Technicians reach the drone's power plugs through a hatch in the upper deck, and it needs a closure that goes in and out by hand. One per machine, 2,000 a year.

The hatch is 106 × 170 mm with 12 mm corner radii, cut in 1.9 mm sheet. With its centre as datum: the tank's underside hangs 6 mm above the sheet over most of the hatch, screw heads begin 61 mm behind, the nose cover's wall stands 60 mm ahead, and the tank's pads begin 101 mm to each side. Cables cross 5 mm below the sheet.

It has to shed spilled pesticide and hose water, and stay put in vibration with no load other than its own weight. The plugs below are sealed by themselves.

A stiff cover would need a gasket and screws. A plug of EPDM is its own seal and goes in by hand, and the rubber stands up to wash water and most spray mixes. It is pressed in one simple mould.

The top is 2.5 mm thick and laps the sheet by 5 mm all round, so it measures 116 × 180 mm and clears the screw heads by 3 mm and the nose cover by 2. In the hatch the plug is 0.4 mm oversize on each side, which gives the seal its squeeze. Below the sheet a barb stands out 0.8 mm and tapers inward over 3 mm, to lead the lid in and then hold it. That stays above the cables.

The underside is hollow and leaves a wall of about 3 mm, soft enough to fold past the edge. The lid must rise 4.9 mm to come out, but the tank leaves only 3.5 mm above it, so it cannot leave the hatch in flight.

CAD program (CadQuery, mm):

```python
"""Hub lid. Rubber plug for the hatch, pressed in by hand; z = 0 is the upper deck. The tank over it keeps it in."""

import cadquery as cq

DECK_T = 1.9
HATCH_SIZE = (106, 170)
HATCH_R = 12
LID_T, LID_LIP, LID_WALL, LID_SQUEEZE, LID_BARB = 2.5, 5, 3, 0.4, 0.8


def rounded(size, radius, grow=0.0):
    return cq.Sketch().rect(size[0] + 2 * grow, size[1] + 2 * grow).vertices().fillet(radius + grow)


lid = cq.Workplane("XY").placeSketch(rounded(HATCH_SIZE, HATCH_R, LID_LIP)).extrude(LID_T, taper=2)
plug = cq.Workplane("XY").placeSketch(rounded(HATCH_SIZE, HATCH_R, LID_SQUEEZE)).extrude(-DECK_T)
barb = (
    cq.Workplane("XY", origin=(0, 0, -DECK_T))
    .placeSketch(rounded(HATCH_SIZE, HATCH_R, LID_BARB))
    .extrude(-LID_WALL, taper=25)
)
hollow = (
    cq.Workplane("XY")
    .placeSketch(rounded(HATCH_SIZE, HATCH_R, LID_SQUEEZE - LID_WALL))
    .extrude(-DECK_T - LID_WALL, taper=-2)
)

result = lid.union(plug).union(barb).cut(hollow)
```
